Underneath a battery toy, one panel carries the on-off switch and permanently shuts off the soldered battery tags beside it.

Datum: switch centre on the panel's inner face; x sideways, y rearward, z into the toy.
- Switch: body 5.8 x 11.6 mm; lugs 0.4 mm thick with 2.2 mm holes at y ±7.5; knob 3 x 3 mm, reaching 5 mm outward, travel 3 mm along y.
- Opening in the ABS base: inner walls at x 6.7, y -14.0 and y 11.8; the rims around them give a seat. On the door's side the battery bay's end wall, with its outer face at x -8.3, comes down to z 0 and gives none.
- Battery door: edge at x -8.5; it must open freely.
- Live tags: 3 mm wide, at y -5.3 and 5.6, x -8.3 to -4.7, from z 0.8 up. They must never touch.
- Two 1 mm leads leave toward the rear.
- A child's finger pushes the knob with about 2 N.
- Make 100,000 a year.

Carrying the switch on its own panel lets it be soldered and tried on the bench before it goes into the toy. The panel is ABS, like the base, so it can be cemented in for good. It measures 17 x 28.7 x 2 mm and stops 0.2 mm short of the door.

Two 2 mm studs pass through the switch's lugs and are heat staked into 3.2 mm heads, so no screws are needed. The knob's opening is 3.4 x 6.4 mm, which leaves 0.2 mm at each side and at both ends of travel. The knob stands 3 mm proud for a fingertip.

Three lips, 1.5 mm high, find the base's walls with 0.1 mm of play and keep the panel from sliding to those three sides while it is pressed on its seat and the cement sets. A barrier 4 mm high stands between the two tags, to keep a bent tag or stray strand from bridging them. Its end stands 0.1 mm from the bay's end wall, and so keeps the panel from sliding toward the door.

A notch in the rear corner lets both leads out.

The part in FreeCAD (millimetres):

```python
"""Switch plate. Carries the switch, and shuts the room of the battery tags for good; the two leads leave by its notch.
Drawn in the toy's frame: the brief's datum lies at (26.5, 17.5, 11), with the axes the same way."""

import math

import FreeCAD as App
import Part
from FreeCAD import Vector

DRAFT, RIB_DRAFT = 1, 0.6
RIB_T = 1.2
PLAY = 0.2                      # at each side of the knob; half of it at the base's walls
BASE_WALL = 2
DECK_Z = 13
UNDER_DECK = DECK_Z - BASE_WALL
STEP_W = 70.4
STEP_Y = (4, 31.3)
ROOM_X, ROOM_Y = STEP_W / 2 - BASE_WALL, (STEP_Y[0] + BASE_WALL, STEP_Y[1] - BASE_WALL)
REBATE_Y = 3.5
BAY_X = -8
BAY_L = 49.6
CELL_Y = (12.2, 23.1)
BAY_ENDS = (BAY_X - BAY_L / 2, BAY_X + BAY_L / 2)
BAY_MID_Y = sum(CELL_Y) / 2
END_WALL = 1.4
DOOR_T = 2
SWITCH_AT = (26.5, 17.5, UNDER_DECK)
SWITCH_W = 5.8
KNOB = 3
SWITCH_TRAVEL = 3
LUG_T = 0.4
LUG_PITCH = 15
STUD_D = 2
STUD_L = 3
STUD_HEAD_D = 3.2
STUD_HEAD_H = 1.3
PLATE_X, PLATE_Y, PLATE_LIP_H, BARRIER_H = (BAY_ENDS[1] + END_WALL, STEP_W / 2), (2.6, STEP_Y[1]), 1.5, 4
LEAD_NOTCH_X, LEAD_NOTCH_Y = 21.4, 27.3


def rect(x0, x1, y0, y1, r=0):
    """Corners: a rectangle between its sides, with corners of radius r."""
    return [(x0, y0, r), (x1, y0, r), (x1, y1, r), (x0, y1, r)]


def outline(corners, z, inset=0):
    """Wire: a right-angled polygon through counterclockwise corners (x, y, radius), its sides moved in by inset."""
    points = [Vector(x, y, z) for x, y, r in corners]
    count = len(points)
    arcs, ends = [], []
    for i, (x, y, r) in enumerate(corners):
        u = (points[i] - points[i - 1]).normalize()
        v = (points[(i + 1) % count] - points[i]).normalize()
        turn = u.cross(v).z     # 1 at an outer corner, -1 at an inner one
        inward = v - u
        p = points[i] + inward * (turn * inset)
        if r:
            r -= turn * inset
            a, b = p - u * r, p + v * r
            arcs.append(Part.Arc(a, p + inward * (r * (1 - math.sqrt(0.5))), b).toShape())
        else:
            a = b = p
            arcs.append(None)
        ends.append((a, b))
    edges = []
    for i in range(count):
        if arcs[i]:
            edges.append(arcs[i])
        edges.append(Part.LineSegment(ends[i][1], ends[(i + 1) % count][0]).toShape())
    return Part.Wire(edges)


def pull(corners, start, end, taper):
    """Solid: a polygon extruded between two levels; it narrows toward the end by the draft angle."""
    inset = abs(end - start) * math.tan(math.radians(taper))
    return Part.makeLoft([outline(corners, start), outline(corners, end, inset)], True, True)


def disc(d, centre, start, end, taper):
    """Solid: a circle extruded upward between two levels; it narrows toward the end by the draft angle."""
    h = end - start
    return Part.makeCone(d / 2, d / 2 - h * math.tan(math.radians(taper)), h, Vector(centre[0], centre[1], start))


staked = True                   # as assembled; False gives the panel as moulded, with straight studs 3.4 high

(x0, x1), (y0, y1), (x, y, z) = PLATE_X, PLATE_Y, SWITCH_AT
studs, gap = [(x, y + side * LUG_PITCH / 2) for side in (-1, 1)], PLAY / 2

plate = pull([(x0, y0, 1), (x1, y0, 1), (x1, y1, 1), (LEAD_NOTCH_X, y1, 0.5),
              (LEAD_NOTCH_X, LEAD_NOTCH_Y, 0.5), (x0, LEAD_NOTCH_Y, 0.5)], z, z - DOOR_T, DRAFT)
w, l = KNOB / 2 + PLAY, (KNOB + SWITCH_TRAVEL) / 2 + PLAY
plate = plate.cut(pull(rect(x - w, x + w, y - l, y + l, 0.2), z, z - DOOR_T, -DRAFT))

# Three lips and the barrier's end locate it in the base; the barrier stands between the plus and the minus tag
ribs = [pull(lip, z, z + PLATE_LIP_H, 10) for lip in (
    rect(x - 3, x + 3, REBATE_Y + gap, REBATE_Y + gap + RIB_T),
    rect(x - 3, x + 3, ROOM_Y[1] - gap - RIB_T, ROOM_Y[1] - gap),
    rect(ROOM_X - gap - RIB_T, ROOM_X - gap, *CELL_Y))]
ribs.append(pull(rect(x0 + gap, x - SWITCH_W / 2 - PLAY, BAY_MID_Y - RIB_T / 2, BAY_MID_Y + RIB_T / 2),
                 z, z + BARRIER_H, DRAFT))
plate = plate.multiFuse(ribs)

# Two studs are staked over the switch's lugs
plate = plate.multiFuse([disc(STUD_D, s, z, z + LUG_T + (0 if staked else STUD_L), RIB_DRAFT) for s in studs])
if staked:
    plate = plate.multiFuse([disc(STUD_HEAD_D, s, z + LUG_T, z + LUG_T + STUD_HEAD_H, 10) for s in studs])

result = plate.removeSplitter()
Part.show(result)
```
